Two parallel bars carry the rear camera of a field robot. They pivot at the foot, rise backward at 53 degrees to the ground in work and fold upright. Design the bar; both are identical. Distances run along it from the pivot, positive toward the camera.

- Foot: an M5 pivot screw at 0 and an M5 clamping screw at −28 mm, both crosswise. The clamp moves in an arc slot.
- Camera: two crosswise M5 x 40 screws at 517 and 542 mm. They pass the bar and a 10 mm spacer, and reach a thread 10.5 mm deep. The camera's housing ends at 577 mm.
- A wire stay pulls on the outer face at 490 mm, toward the foot and at 20 degrees to the bar in work, with an M5 screw whose place must be adjustable.
- The camera weighs about 1 kg, shared by both bars; shocks reach 3 g.
- Outdoors, and adjusted by hand. Make 40 a year.

An adjustable stay asks for a slot, so the bar is 20 x 20 mm T-slot profile. The stay's nut slides in from the tip, which is left uncapped and chamfered by 0.3 mm for the hand that sets the boom.

The load is light. Each bar carries half a kilogram, about 15 N in a 3 g shock. The stay pulls only 27 mm from the first camera screw, so the bar hardly bends. Its flat angle adds compression, though. With the camera's middle at 541 mm, the stay must give 15 x cos 53° x 541 / 490 = 10 N across the bar, which brings 10 / tan 20° = 27 N along it. With the load's own 15 x sin 53° = 12 N, the bar is pressed with about 39 N, still under 1 N/mm² in this section.

Four 5.5 mm cross holes take the M5 screws. With 20 mm of bar, 10 mm of spacer and a 1 mm washer, a 40 mm screw enters the housing by 9 mm and doesn't bottom.

The foot extends 40 mm below the pivot. That leaves room beyond the clamping hole for an end cap's peg. The tip ends at 592 mm, 15 mm past the camera. Stock is sawn to 632 mm and cross-drilled.

The part in CadQuery (millimetres):

```python
"""Boom bar."""

import cadquery as cq

BOOM_CELL = 20  # grid of the boom's profile series
# slot 5 T-slot profile
slot, lip, deep, room, side, core, corner = 5, 1.8, 6.3, 11, 3.4, 4.2, 2
CLEAR = 5.5  # ISO 273 medium clearance hole
FINE_BREAK = 0.3
CAMERA_CLAMP = 25
BOOM_LENGTH = 592
BOOM_TAIL = 40
BOOM_CLAMP = 28
BOOM_CAMERA = 517

BOOM_HOLES = (-BOOM_CLAMP, 0, BOOM_CAMERA, BOOM_CAMERA + CAMERA_CLAMP)
start = -BOOM_TAIL
end = BOOM_LENGTH

# Stock with rounded corners
part = (
    cq.Workplane("XY", origin=(0, 0, start))
    .rect(BOOM_CELL, BOOM_CELL)
    .extrude(end - start)
    .edges("|Z")
    .fillet(corner)
)

# T-slot in each of the four sides
top = BOOM_CELL / 2
floor = room / 2 - (deep - side)
groove = [
    (slot / 2, top + 1),
    (slot / 2, top - lip),
    (room / 2, top - lip),
    (room / 2, top - side),
    (floor, top - deep),
]
t_slot = (
    cq.Workplane("XY", origin=(0, 0, start))
    .polyline([(-u, v) for u, v in groove] + groove[::-1])
    .close()
    .extrude(end - start)
)
for angle in (0, 90, 180, 270):
    part = part.cut(t_slot.rotate((0, 0, 0), (0, 0, 1), angle))

# The outer edges at the upper end are broken, the core's edge stays sharp
part = part.faces(">Z").edges().chamfer(FINE_BREAK)
part = part.cut(
    cq.Workplane("XY", origin=(0, 0, start)).circle(core / 2).extrude(end - start)
)

# Cross holes for the clamps and the camera
cross = (
    cq.Workplane("XZ")
    .pushPoints([(0, z) for z in BOOM_HOLES])
    .circle(CLEAR / 2)
    .extrude(BOOM_CELL / 2, both=True)
)
result = part.cut(cross)
```
